In a hand fruit press, a right-handed Tr18 x 4 screw pushes this nut upward with 3 kN, at worst 4.5 kN, and tries to turn it with 8 Nm. The nut sits in a steel crossbeam, an upturned channel: measured down from the channel's top face, a 24 mm hole passes through the 3 mm web and again through a 4 mm steel plate whose faces lie 18 and 22 mm down, while the legs end 25 mm down. Across the channel the top face is flat for 26 mm, then falls away in bends of 6 mm outside radius. When the screw is wound right up, a 24 mm socket below must stop against the nut before anything meets the legs; the thread runs in edible oil, and 10,000 nuts are needed a year.

The thrust lifts the nut out of its seat, so a collar on top cannot hold it by itself. It has to be welded, and that decides the material: mild steel S235, turned from bar.

The body is 23.6 mm across, which drops into the 24 mm holes. A 32 mm collar, 7 mm high, sets the depth and offers a foot for a weld all round. On each side it overhangs the channel's bend by 3 mm, and there the weld has to fill a gap of up to 0.8 mm. The body is 26 mm long, so it stands 4 mm below the lower plate, with room for a second weld. It also ends 1 mm below the legs and makes the stop for the socket.

Collar and body give 33 mm of thread, or 30 mm between the countersinks: 7.5 turns of about 100 mm² each. At 4.5 kN the flanks bear 6 MPa. The thread goes right through, so a tap can chase it after welding. It is masked when the beam is powder coated.

The part in CadQuery (millimetres):

```python
"""Screw nut."""

from math import radians, tan
import cadquery as cq

BASE_H = 32
BEAM_T = 3
POST_L = 268
PLUG_FLANGE = 2
LEAD = 4
THREAD_ANGLE = 30
NUT_BORE = 14
NUT_ROOT = 18.5
ROOT_W = 1.4  # floor of both grooves, with the backlash
COLLAR_D, COLLAR_H, COLLAR_EDGE = 32, 7, 2.5  # without the weld bead at its foot
NUT_D, NUT_L = 24, 26  # hole in the crossbeam, and the body's length below the collar
NUT_MOUTH = 1.5  # countersink at both ends of the thread
SEAT_PLAY = 0.4  # round each piece that is welded in
TIP_L = 5
NECK_W = 8
PLATE_T = 6
SOCKET_FLOOR = 4
PAD_T = 2
PLATE_Z = 123
EDGE = 0.5  # broken edges
POST_Z = BASE_H + PLUG_FLANGE
BEAM_Z = POST_Z + POST_L + PLUG_FLANGE + BEAM_T
SOCKET_Z = PLATE_Z + PLATE_T
TIP_Z = SOCKET_Z + SOCKET_FLOOR + PAD_T
THREAD_START = TIP_L + NECK_W
FLANK = tan(radians(THREAD_ANGLE / 2))


def groove_turn(root_d, depth):
    """One turn of the thread's groove, starting on +X at z = 0; it opens outward if depth is positive."""
    root, mouth, half = root_d / 2, root_d / 2 + depth, ROOT_W / 2
    wide = half + abs(depth) * FLANK
    path = cq.Workplane(obj=cq.Wire.makeHelix(LEAD, LEAD, root))
    return (
        cq.Workplane("XZ")
        .polyline([(root, -half), (mouth, -wide), (mouth, wide), (root, half)])
        .close()
        .sweep(path, isFrenet=True)
    )


groove = groove_turn(NUT_ROOT, (NUT_BORE - NUT_ROOT) / 2 - EDGE)
phase = (TIP_Z + THREAD_START + LEAD / 2 - BEAM_Z + NUT_L) % LEAD  # half a lead off the screw's groove
thread = (
    cq.Workplane("XY")
    .pushPoints([(0, 0, z + phase) for z in range(-NUT_L - 2 * LEAD, COLLAR_H + LEAD, LEAD)])
    .eachpoint(lambda loc: groove.val().moved(loc))
)

body = (
    cq.Workplane("XY")
    .circle((NUT_D - SEAT_PLAY) / 2)
    .extrude(-NUT_L)
    .edges("<Z")
    .chamfer(EDGE)
)
nut = (
    cq.Workplane("XY")
    .circle(COLLAR_D / 2)
    .extrude(COLLAR_H)
    .edges(">Z")
    .fillet(COLLAR_EDGE)
    .union(body)
    .faces(">Z")
    .workplane()
    .hole(NUT_BORE)
    .faces("<Z or >Z")
    .edges(cq.selectors.RadiusNthSelector(0))
    .chamfer(NUT_MOUTH)
    .cut(thread)
)

result = nut
```
